Needed: the plate that keeps a butterfly valve's O-ring on its disc, 400 a year.

- Datum: the stem's axis for heights, the bore's axis for radii.
- It lies between the stem's flat, at 2.5 mm, and the disc's underside, at 3.5 mm.
- The disc has a centre boss 9.97 mm across and 0.8 mm high, pointing down.
- The disc forms the groove's floor, a cone from radius 15.6 mm at height 3.5 to 14.4 mm at height 7, and its upper lip, at height 7 mm and about 16.2 mm radius.
- O-ring: cord 2.47 mm, centred at radius 16.1 mm, height 5.9 mm. It must not leave the groove as it slides.
- The valve's seat is a sphere of 18 mm radius about the origin; the plate turns 90° inside it.
- Four M3 screws pass through at 9 mm radius, 90° apart.
- 1e-6 mbar, up to 100 °C, oxygen; no trapped gas.

The plate has to hold the ring from below without touching the seat. I turn it from 316L, drill it and electropolish it.

The middle is a 1 mm web, which fills the gap between flat and disc. At the edge a lip rises from it, with its inner face at 65°, so that it leans over the cord. The lip's tip has a 0.2 mm radius and ends near height 5.0 mm. From there to the disc's lip the mouth is about 2.2 mm, and the 2.47 mm cord can't pass.

The rim is a cone within a sphere of 17.75 mm radius, which leaves at least 0.25 mm to the seat at any angle. At its widest the plate is 35.1 mm across.

A 10 mm hole fits over the boss with 0.03 mm of play and keeps both lips concentric. Its upper edge is flared by 0.3 mm, to lead the boss in. The screw holes are 3.4 mm, so the boss locates the plate and the screws only clamp it.

The model, in build123d:

```python
"""Seal retainer."""

from math import radians, sqrt, tan
from build123d import *

CLEAR = {2.5: 2.9, 3: 3.4, 4: 4.5}
EDGE = 0.3
LEAD_IN = 30
RIM_R = 17.75
LIP_Z = 5.4
LIP_ANGLE = 65
LIP_R = 0.2
FLAT_Z = 2.5
DISC_Z = 3.5
DISC_BOSS_D = 10
DISC_SCREWS = (-9, 9)
DISC_HOLES = [place for at in DISC_SCREWS for place in ((at, 0), (0, at))]
CENTRE = [(0, 0)]
DOWN = (Align.CENTER, Align.CENTER, Align.MAX)


def on_rim(z):
    return sqrt(RIM_R ** 2 - z ** 2), z


RETAINER = [on_rim(FLAT_Z), on_rim(LIP_Z), (on_rim(LIP_Z)[0] - (LIP_Z - DISC_Z) / tan(radians(LIP_ANGLE)), DISC_Z)]


def turned(profile, lips=()):
    with BuildSketch(Plane.XZ) as half:
        Polygon((0, profile[0][1]), *profile, (0, profile[-1][1]), align=None)
        for point in lips:
            fillet(half.vertices().sort_by_distance((*point, 0))[0], LIP_R)
    return revolve(half.sketch, Axis.Z)


def holes(plane, places, d, depth):
    with Locations(plane), Locations(*places):
        Cylinder(d / 2, depth, align=DOWN, mode=Mode.SUBTRACT)


def lead_in(wide, narrow):
    return (wide - narrow) / 2 / tan(radians(LEAD_IN))


def funnel(plane, d, flare=EDGE):
    with Locations(plane):
        Cone(d / 2, d / 2 + flare, lead_in(d + 2 * flare, d), align=DOWN, mode=Mode.SUBTRACT)


with BuildPart() as retainer:
    turned(RETAINER, lips=RETAINER[1:2])
    floor = Plane.XY.offset(DISC_Z)
    holes(floor, CENTRE, DISC_BOSS_D, DISC_Z)
    funnel(floor, DISC_BOSS_D)
    holes(floor, DISC_HOLES, CLEAR[3], DISC_Z)

result = retainer.part
```
